Design the aerial of a toy quadcopter that listens to a 2.4 GHz handset up to 30 m away.

It is soldered into a 0.5 mm hole in a circuit board 0.8 mm thick, 1.6 mm from the board's rear edge. Take the hole at the board's top face as origin. Behind it is the hollow tail of a plastic shell, whose ceiling falls from 13 mm above the origin to 8 mm at 28 mm behind it. The aerial must not touch the shell, and must hold its shape in hard landings without any other support. The product is cheap, and 50,000 are needed a year.

A quarter wave at 2.4 GHz is 300 / 2.4 / 4 = 31 mm. Upright, that wouldn't fit under a ceiling of 13 mm, so the wire rises 6 mm and then runs 25 mm back into the tail. Round the bend that makes 30 mm above the board. At its far end it has about 3 mm of air to the shell.

Copper wire of 0.4 mm solders directly, drops easily into the 0.5 mm hole and is stiff enough to carry its own small weight. A tail of 1.5 mm goes through the board and stands 0.7 mm proud below for the solder.

The one bend has a radius of 2 mm, five times the wire's diameter, so the copper isn't strained much. A wire bender feeds, bends once and cuts, with no tooling of its own. The range is still to be tested.

The model, in build123d:

```python
"""Aerial. Stands in its hole in the board, whose top is z = 0, and points into the tail."""

from build123d import *

AERIAL_D, AERIAL_TAIL, AERIAL_RISE, AERIAL_BEND, AERIAL_REACH = 0.4, 1.5, 6, 2, 25  # a quarter wave at 2.4 GHz

with BuildPart() as aerial:
    with BuildLine(Plane.XZ):
        FilletPolyline((0, -AERIAL_TAIL), (0, AERIAL_RISE), (-AERIAL_REACH, AERIAL_RISE), radius=AERIAL_BEND)
    with BuildSketch(Plane.XY.offset(-AERIAL_TAIL)):
        Circle(AERIAL_D / 2)
    sweep()

result = aerial.part
```
